Cooling water has to reach the very end of a welding electrode and come back round the outside of its feed. Measure along the electrode from the foot of its shank. The shank has an 8 mm bore. Inside the cap on its end, the water space stops at 54.5 mm. Behind the foot, the copper tip has a hole reamed to 4.92 mm, open from −5 to −15 mm, which supplies 4 l/min. The part is pushed in there by hand press, without sealant, and must stay put when caps are changed. A little leakage past the fit does no harm. Hot water, no outside load. One per gun, 3,000 a year.

A plain tube does this, sawn from drawn brass and deburred. Brass withstands hot water and gives a little when it is pressed in.

The outside is 5 mm, 0.08 over the reamed hole, so it holds by its fit. It enters to −11 mm, which gives about 6 mm of grip and leaves the hole's end open.

The other end stops at 52 mm, 2.5 mm short of the cap's floor, so the jet strikes the hottest spot and still has room to turn. That makes 63 mm overall.

The wall is 0.5 mm. Through the 4 mm bore, 4 l/min flows at 5.3 m/s. Outside, the ring between 5 and 8 mm has more than twice the area, so the return is not throttled.

The model, in build123d:

```python
"""Short cooling tube; z from its end in the cap, which lies 52 from the shank's foot."""

import math
from build123d import *

def polar(radius, angle):
    return radius * math.cos(math.radians(angle)), radius * math.sin(math.radians(angle))


GUN_FRONT = (175, 200)
ELECTRODE_Y = -105
OPENING = 165
RAM_END = 266
INSULATOR = 4
ARM_ROOT = GUN_FRONT[1] + INSULATOR
GUN_ARM_BEND = 85
GUN_ARM = [(97, 90), (108, -103), (98, -67), (150, 0)]  # straight, then the bend after it
CAP_LENGTH = 20
CAP_CONE = (12, 9.5)
SHANK_LENGTH = 45
MOVING_FLOW = 40
COOLING_TUBE = (4, 5)


def belt(circles):
    """The outline that runs anticlockwise round circles (x, y, radius); a negative radius is a hollow."""
    normals = [math.atan2(b[1] - a[1], b[0] - a[0]) - math.acos((a[2] - b[2]) / math.dist(a[:2], b[:2])) for a, b in zip(circles, circles[1:] + circles[:1])]
    at = lambda c, angle: (c[0] + c[2] * math.cos(angle), c[1] + c[2] * math.sin(angle))
    edges = []
    for k, circle in enumerate(circles):
        come, go = normals[k - 1], normals[k]
        if circle[2]:
            turn = (go - come) % math.tau - (math.tau if circle[2] < 0 else 0)
            edges.append(Edge.make_three_point_arc(at(circle, come), at(circle, come + turn / 2), at(circle, go)))
        edges.append(Edge.make_line(at(circle, go), at(circles[(k + 1) % len(circles)], go)))
    return Face(Wire(edges))


def outline(points):
    """A polygon; a third number rounds that corner."""
    if sum(a[0] * b[1] - a[1] * b[0] for a, b in zip(points, points[1:] + points[:1])) < 0:
        points = points[::-1]
    circles = []
    for k, point in enumerate(points):
        here, radius = Vector(point[:2]), point[2] if len(point) > 2 else 0
        come, go = (here - Vector(points[k - 1][:2])).normalized(), (Vector(points[(k + 1) % len(points)][:2]) - here).normalized()
        if radius:
            here += (go - come).normalized() * radius / math.cos(math.radians(come.get_angle(go)) / 2)
        circles.append((here.X, here.Y, math.copysign(radius, come.cross(go).Z)))
    return belt(circles)


def spun(plane, profile, mode=Mode.ADD):
    """A profile (radius, height) revolved about the plane's normal."""
    revolve(plane.location * (Plane.XZ * outline(profile)), Axis(plane.origin, plane.z_dir), mode=mode)


FEATURES = []


def note(kind, label, **sizes):
    FEATURES.append(dict(kind=kind, label=label, **sizes))


def turned(profile, edge=0.5, drill=0):
    """A piece turned about z; its square outside corners are chamfered, but for those of a hole that is left as drilled."""
    points = []
    for k, point in enumerate(profile):
        here = Vector(point[:2])
        come, go = here - Vector(profile[k - 1][:2]), Vector(profile[(k + 1) % len(profile)][:2]) - here
        size = point[2] if len(point) > 2 else edge
        if here.X > drill / 2 and size and come.cross(go).Z > 0 and abs(come.dot(go)) < 1e-9 and min(come.length, go.length) > 1.5 * size:
            points += [tuple(here - come.normalized() * size)[:2], tuple(here + go.normalized() * size)[:2]]
        else:
            points.append(point[:2])
    note("turn", "profile", profile=points, drill=drill)
    spun(Plane.XY, points)


def steps(start, *lands):
    """Points of a stepped profile from z = start: each land is (diameter, the z at which it ends)."""
    ends = [start, *(z for _, z in lands)]
    return [(d / 2, z) for (d, _), a, b in zip(lands, ends, ends[1:]) for z in (a, b)]


def gun_arm_line():
    """The arm's centre line, and the place and heading at which it ends."""
    at, heading, edges = Vector(ARM_ROOT, 0), 0, []
    for straight, bend in GUN_ARM:
        edges.append(Edge.make_line(at, at := at + Vector(polar(straight, heading))))
        if bend:
            chord = Vector(polar(2 * GUN_ARM_BEND * math.sin(math.radians(abs(bend)) / 2), heading + bend / 2))
            edges.append(Edge.make_tangent_arc(at, polar(1, heading), at := at + chord))
            heading += bend
    return Wire(edges), Plane(at, polar(1, heading + 90), polar(1, heading))


ARM_END = gun_arm_line()[1]
SHANK_AT = ARM_END.origin + ARM_END.z_dir * ((ELECTRODE_Y - ARM_END.origin.Y) / ARM_END.z_dir.Y)  # where the electrodes' line crosses the arm tip
SHANK_FOOT = SHANK_AT.X - 8
MOVING_FOOT = SHANK_FOOT - OPENING - 2 * (SHANK_LENGTH + CAP_LENGTH)
TUBE_END = SHANK_LENGTH + CAP_CONE[1] - 2.5  # from a shank's foot
TUBE_LENGTHS = {"Short cooling tube": TUBE_END + 11, "Long cooling tube": round(MOVING_FOOT + TUBE_END - RAM_END - MOVING_FLOW - 5)}
name = "Short cooling tube"

with BuildPart() as pipe:
    turned(steps(-TUBE_LENGTHS[name], (COOLING_TUBE[1], 0)) + steps(0, (COOLING_TUBE[0], -TUBE_LENGTHS[name])), 0)

result = pipe.part
```
